Main part of a swivelling bench vise: fixed jaw, guide for the moving jaw, and hammering flat of at least 80 x 80 mm. Heights are from the bench; x is from the swivel axis, forwards negative.

- Base: flat ring at height 22, to 150 mm diameter. The clamp ring under it, which the lock screws pull up, has a pivot step of 133.7 mm that rises through it to 26.
- Two M10 lock screws at x 0, 57.5 mm to either side: heads 17.5 mm, seated at 39.
- Slide: height 44 to 107, 55 mm wide at the top. At full opening its top ends at x 55.
- Nut on the guide's floor at 44: pegs 19.9 x 12 mm at x -13 and 9.8 x 6 at x 41; M12 x 40 bolt from below at x 21.
- Jaw plate 125 x 20 x 10 mm, front at x -67, top at 180; M5 screws 75 apart, 8.5 mm into the seat.
- Loads: 15 kN on the plate, 17.8 kN forwards on the nut, 11.8 kN from the slide down at the mouth and up at the rear.
- 4,000 a year.

One grey iron casting ties the jaw, nut and guide together. It is moulded on its side, parted on the middle plane, with a core for the tunnel and one for the foot.

The tunnel is broached to 55.3 x 63.3 mm, 0.3 mm over the slide. Between its ends a 68 mm wide chamber leaves 6 mm side walls, saves iron and limits most of the broaching to a front and a rear guide. A shelf in front helps to feed the slide in. It is eased by 0.5 mm, so the load comes down between the tunnel's walls.

Under the nut the hollow foot keeps a spine 40 mm wide and 17 thick, with 20 and 10 mm holes for the pegs. Bosses 12 mm thick carry the lock screws. The foot is bored 134 mm to height 27 for the pivot.

Round ribs stiffen the front and flat braces the rear. The hammering flat is about 94 x 93 mm on 14.5 mm of iron, or 13 mm where the chamber reaches under its front.

The part in build123d (millimetres):

```python
"""Body."""

from functools import cache
from math import radians, tan
from build123d import *

DRAFT, STOCK, EDGE, BLEND = 1.2, 2, 1.5, 2  # castings: degrees from the parting, machining stock, outer and inner radius
JAW_W, JAW_TOP, FIXED_FACE = 125, 180, -67
PLATE_H, PLATE_T = 20, 10
SCREW_Y = 37.5
SCREW_Z = JAW_TOP - PLATE_H / 2
SCREW_D = 5
SCREW_PITCH = 0.8
SCREW_TAP, SCREW_DRILL = 10, 11.5  # depths
LEDGE = JAW_TOP - PLATE_H
BLOCK_X, BLOCK_Z, CHEEK_W = (4, 26), (147.5, 178), 110  # x behind the plate's face
WAY_W = 55
SLIDE_Z = (44, 107)
PLAY = 0.3  # of the slide in the tunnel
TUNNEL_W, TUNNEL_H = WAY_W + PLAY, SLIDE_Z[1] - SLIDE_Z[0] + PLAY
BODY_W, DECK = 80, 124
BACK_ARC, BACK_TAPER, BACK_FLARE = ((-42, 173), (-19, 158), (6, DECK)), 16, 20
FRONT_ARC, UNDERCUT_ARC = ((-60, 36), (-55, 86), (-43, 130)), ((-43, 130), (-45, 142), (-54, 151))
RIB_ARC, RIB_W, RIB_Y, RIB_R, RIB_FOOT = ((-55, 30), (-50.5, 72), (-39, 110)), 20, 52.5, 8.5, 30
REAR_X, KNEE_Z, BRACE_ANGLE, BRACE_W, BRACE_Y = 42, 68, 50, 14, 44.5
ANVIL_X, ANVIL_Z, ANVIL_W = (15, 111), (113.5, 128), 93
LABEL_AT, LABEL, LABEL_H = (-1.5, 81), (42, 22), 0.8
FOOT_D, FOOT_TOP, FOOT_CROWN = 150, 40.5, 2.5
SHELF_X, SHELF_W, SHELF_TIP, PAD_X = (-113, -71), 55, 34, (-58, 69)
RELIEF_X, RELIEF = -65, 0.5  # the shelf is eased ahead of this, so that the slide bears between the tunnel's walls
COVE_R, WEB_W = 4, 46  # the notch behind the shelf is round, and a web bridges its middle
REGISTER_TOP = 27  # the foot is bored like the base up to here, and pivots on the clamp ring
HOLLOW_D, HOLLOW_TOP, HOLLOW_FRONT = 126, 35, -40  # cored under the foot, solid under the shelf's root
BOSS_D, SPINE_W = 22, 40  # left in the hollow round the lock screws and under the nut
CHAMBER_W = 68  # cored between the guides and up into the jaw
CHAMBER = ((-42, 49), (-31, 112), (-34, 158), (-14, 141), (2, 115), (32, 115), (32, 49))
BASE_H = 22
BORE_D = 134
LOCK_Y, LOCK_SEAT, LOCK_SPOT = 57.5, 39, 19
LOCK_HOLE = 11
NUT_X = -33
PEG_AT = 20
PEG_HOLE = 20
GUIDE_AT = 74
GUIDE_HOLE = 10
BOLT_AT = 54
BOLT_HOLE = 13
LOW, HIGH = (Align.CENTER, Align.CENTER, Align.MIN), (Align.CENTER, Align.CENTER, Align.MAX)
LOCKS = [(0, -LOCK_Y), (0, LOCK_Y)]


def span(xs, zs):
    return (xs[0], zs[0]), (xs[1], zs[0]), (xs[1], zs[1]), (xs[0], zs[1])


def near(shapes, x, y):
    return shapes.sort_by_distance((x, y, 0))[0]


def drawn(side, width, edge=0):
    """A side outline drawn to both sides of the parting with draft, its outer edges rounded."""
    with BuildPart() as piece:
        extrude(side, amount=width / 2, dir=(0, -1, 0))
        draft(piece.faces().filter_by(Axis.Y, reverse=True), Plane.XZ, DRAFT)
        if edge:
            fillet(piece.faces().sort_by(Axis.Y)[0].edges(), edge)
        mirror(about=Plane.XZ)
    return piece.part


def slab(corners, width, corner=0, edge=0):
    with BuildSketch(Plane.XZ) as side:
        Polygon(*corners, align=None)
        if corner:
            fillet(side.vertices(), corner)
    return drawn(side.sketch, width, edge)


def flared(side, width, flare, root, way, taper, rounded):
    """A jaw's neck from its side outline: it flares out under the jaw block, and its cheeks taper away from the block."""
    top, reach, blank = BLOCK_Z[0] + 2.5, 320, drawn(side, JAW_W)
    with BuildPart() as neck:
        add(blank)
        with BuildSketch(Plane.YZ):
            with BuildLine():
                Polyline((0, JAW_TOP), (0, 0), (width / 2, 0), (width / 2, top - flare))
                arc = JernArc((width / 2, top - flare), (0, 1), flare, -85)
                Polyline(arc @ 1, (JAW_W / 2, top + 1), (JAW_W / 2, JAW_TOP), (0, JAW_TOP))
            make_face()
            mirror(about=Plane.YZ)
        extrude(amount=reach, both=True, mode=Mode.INTERSECT)
        with BuildSketch():
            run = (CHEEK_W - width - 2) / 2 / tan(radians(taper))
            Polygon((root - way * reach, 0), (root - way * reach, CHEEK_W / 2), (root, CHEEK_W / 2),
                    (root + way * run, width / 2 + 1), (root + way * reach, width / 2 + 1), (root + way * reach, 0), align=None)
            mirror(about=Plane.XZ)
        extrude(amount=JAW_TOP, dir=(0, 0, 1), mode=Mode.INTERSECT)
        rim = [e for e in neck.edges() if abs(e.center().Y) > width / 2 - 1 and rounded(e.center())]
        fillet([e for e in rim if all(side.wire().distance_to(((e @ t).X, 0, (e @ t).Z)) < EDGE for t in (0, 0.5, 1))], EDGE)
    return neck.part


def plate_seat(face, way):
    """What is cut from a jaw block for its plate: the rebate and two tapped holes."""
    with BuildPart() as seat:
        with Locations((face, 0, LEDGE)):
            Box(2 * PLATE_T, JAW_W + 2, PLATE_H, align=LOW)
        with Locations(*[Plane((face + way * PLATE_T, y, SCREW_Z), z_dir=(way, 0, 0)) for y in (-SCREW_Y, SCREW_Y)]):
            Cylinder(SCREW_D / 2, SCREW_TAP, align=LOW)
            Cylinder((SCREW_D - SCREW_PITCH) / 2, SCREW_DRILL, align=LOW)
    return seat.part


def back_x(z):
    """The body's slanted back at height z."""
    return REAR_X + (z - KNEE_Z) / tan(radians(BRACE_ANGLE))


def body_neck():
    """The tunnel's housing, which rises into the fixed jaw's rounded back."""
    low, waist = FRONT_ARC[0][1], FRONT_ARC[2]
    with BuildSketch(Plane.XZ) as side:
        with BuildLine():
            for arc in (FRONT_ARC, UNDERCUT_ARC, BACK_ARC):
                ThreePointArc(*arc)
            Polyline(UNDERCUT_ARC[2], (UNDERCUT_ARC[2][0], BACK_ARC[0][1]), BACK_ARC[0])
            Polyline(BACK_ARC[2], (back_x(DECK) - 1, DECK), (REAR_X - 1, KNEE_Z), (REAR_X - 1, low), FRONT_ARC[0])
        make_face()
        fillet(near(side.vertices(), *BACK_ARC[2]), 7)
        fillet(near(side.vertices(), *waist), 12)

    def rounded(at):
        front = at.X < waist[0] + 2 and FOOT_TOP < at.Z < BLOCK_Z[0]
        return front or BACK_ARC[0][0] < at.X < ANVIL_X[1] and at.Z > DECK - 2

    return flared(side.sketch, BODY_W, BACK_FLARE, FIXED_FACE + BLOCK_X[1], 1, BACK_TAPER, rounded)


def body_ribs():
    """What stands out of the side walls: round ribs in front, flat braces under the anvil, their blends, and the label pads."""
    low, under, waist = FRONT_ARC[0][1], ANVIL_Z[0] + 4, FRONT_ARC[2][0]
    with BuildSketch(Plane.XZ) as rib:
        with BuildLine(mode=Mode.PRIVATE) as spine:
            ThreePointArc(*RIB_ARC)
        SlotArc(spine.wire(), RIB_W)
    ribs = drawn(rib.sketch, 2 * RIB_Y, RIB_R) & slab(span((-FOOT_D, 0), (RIB_FOOT, DECK)), JAW_W)
    ribs = fillet([e for e in ribs.edges() if e.bounding_box().max.Z < RIB_FOOT + 2 and e.length < JAW_W and abs(e.center().Y) > 1], 3)
    braces = slab([(REAR_X, low), (REAR_X, KNEE_Z), (back_x(under), under), (back_x(under) - BRACE_W - 4, under),
                   (REAR_X - BRACE_W, KNEE_Z + 4), (REAR_X - BRACE_W, low)], 2 * BRACE_Y, 2.5, EDGE)
    panel = slab([(RIB_ARC[0][0], low + 1), RIB_ARC[1], (waist, RIB_ARC[2][1]), (waist, DECK - 1), (0, DECK - 1), (ANVIL_X[0], under - 1),
                  (back_x(under) - 10, under - 1), (REAR_X - BRACE_W / 2, KNEE_Z), (REAR_X - BRACE_W / 2, low + 1)], JAW_W)
    with BuildPart() as blends:
        Box(2 * FOOT_D, BODY_W, 2 * JAW_TOP)
        add([ribs, braces])
        fillet(blends.edges(Select.NEW), BLEND)
        add(panel, mode=Mode.INTERSECT)
    with BuildSketch(Plane.XZ) as label:
        with Locations(LABEL_AT):
            RectangleRounded(*LABEL, 3)
    return [ribs, braces, blends.part, drawn(label.sketch, BODY_W + 2 * LABEL_H, LABEL_H - 0.2)]


def body_shelf():
    """What the slide rests on: the shelf, the tunnel's floor, and the web and cove that tie them together."""
    low, floor, (tip, root) = FRONT_ARC[0][1], SLIDE_Z[0] + STOCK, SHELF_X
    with BuildSketch(Plane.XZ) as bracket:
        Polygon((tip, SHELF_TIP), (root, BASE_H + 1), (PAD_X[0], BASE_H + 1), (PAD_X[0], FOOT_TOP - 0.5),
                (root, FOOT_TOP - 0.5), (root, floor), (tip, floor), align=None)
        fillet(near(bracket.vertices(), root, FOOT_TOP), COVE_R)
    shelf = drawn(bracket.sketch, SHELF_W)
    with BuildSketch(Plane.XZ) as side:
        Polygon(*span((root + COVE_R - 1, PAD_X[0]), (low, FOOT_TOP + COVE_R)), align=None)
        with Locations((root + COVE_R - 1, FOOT_TOP + COVE_R)):
            Circle(COVE_R, mode=Mode.SUBTRACT)
    cove = drawn(side.sketch, BODY_W - 2) & Cylinder(FOOT_D / 2 - 1, DECK)
    return [shelf, cove, slab(span(PAD_X, (low - 1, floor)), SHELF_W), slab(span((root - 1, PAD_X[0] + 1), (low, floor)), WEB_W)]


@cache
def body_casting():
    """The body as its pattern forms it: parted on the middle plane, with stock, without the cored hollows."""
    neck, ribs, shelf = body_neck(), body_ribs(), body_shelf()
    block = slab(span([FIXED_FACE + x for x in BLOCK_X], BLOCK_Z), JAW_W, 2.5, 1)
    anvil = slab(span(ANVIL_X, (ANVIL_Z[0], ANVIL_Z[1] + STOCK + 1)), ANVIL_W, 2.5, 1)
    above_sole = slab(span((-FOOT_D, FOOT_D), (BASE_H - STOCK - 1.5, DECK)), FOOT_D + 2)
    with BuildPart() as body:
        with BuildSketch(Plane.XZ) as foot:
            Polygon((0, 0), (FOOT_D / 2, 0), (FOOT_D / 2, FOOT_TOP), (0, FOOT_TOP + FOOT_CROWN), align=None)
            fillet(near(foot.vertices(), FOOT_D / 2, FOOT_TOP), EDGE)
        revolve()
        add(above_sole, mode=Mode.INTERSECT)
        add(neck)
        fillet(body.edges(Select.NEW).filter_by(lambda e: abs(e.center().X) < BRACE_W), BLEND)
        add(anvil)
        fillet(body.edges(Select.NEW), BLEND)
        add(block)
        fillet(body.edges(Select.NEW), 1)
        add(ribs + shelf)
    return body.part


def chamber_core():
    return slab(CHAMBER, CHAMBER_W, 6, 4)


def hollow_core():
    """The recess under the foot, with stock, and two hollows that leave a spine for the nut and bosses for the lock screws."""
    with BuildPart() as core:
        with BuildSketch() as plan:
            Circle(HOLLOW_D / 2)
            with Locations(LOCKS[0]):
                Circle(BOSS_D / 2, mode=Mode.SUBTRACT)
            split(bisect_by=Plane.YZ.offset(HOLLOW_FRONT))
            split(bisect_by=Plane.XZ.offset(SPINE_W / 2))
            fillet(plan.vertices(), 5)
        extrude(amount=HOLLOW_TOP)
        draft(core.faces().filter_by(Axis.Z, reverse=True), Plane.XY.offset(BASE_H), DRAFT)
        fillet(core.faces().sort_by(Axis.Z)[-1].edges(), 3)
        mirror(about=Plane.XZ)
        Cylinder(BORE_D / 2 - STOCK, REGISTER_TOP - STOCK, align=LOW)
        fillet(core.edges().filter_by(GeomType.CIRCLE).group_by(SortBy.RADIUS)[-1].sort_by(Axis.Z)[-1], 1.8)
    return core.part


casting, cuts = body_casting(), [chamber_core(), hollow_core(), plate_seat(FIXED_FACE, 1)]
with BuildPart() as body:
    add(casting)
    add(cuts, mode=Mode.SUBTRACT)
    split(bisect_by=Plane.XY.offset(BASE_H))
    with Locations((sum(ANVIL_X) / 2, 0, ANVIL_Z[1])):
        Box(ANVIL_X[1] - ANVIL_X[0] + 2, JAW_W, 10, align=LOW, mode=Mode.SUBTRACT)
    with Locations((0, 0, SLIDE_Z[0])):
        Box(2 * FOOT_D, TUNNEL_W, TUNNEL_H, align=LOW, mode=Mode.SUBTRACT)
    with Locations((RELIEF_X, 0, SLIDE_Z[0] - RELIEF)):
        Box(FOOT_D, BODY_W, RELIEF, align=(Align.MAX, Align.CENTER, Align.MIN), mode=Mode.SUBTRACT)
    with Locations(*[(x, y, LOCK_SEAT) for x, y in LOCKS]):
        Cylinder(LOCK_SPOT / 2, 5, align=LOW, mode=Mode.SUBTRACT)
        Cylinder(LOCK_HOLE / 2, LOCK_SEAT, align=HIGH, mode=Mode.SUBTRACT)
    Cylinder(BORE_D / 2, REGISTER_TOP, align=LOW, mode=Mode.SUBTRACT)
    for at, hole in ((PEG_AT, PEG_HOLE), (BOLT_AT, BOLT_HOLE), (GUIDE_AT, GUIDE_HOLE)):
        with Locations((NUT_X + at, 0, SLIDE_Z[0])):
            Cylinder(hole / 2, SLIDE_Z[0], align=HIGH, mode=Mode.SUBTRACT)

result = body.part
```
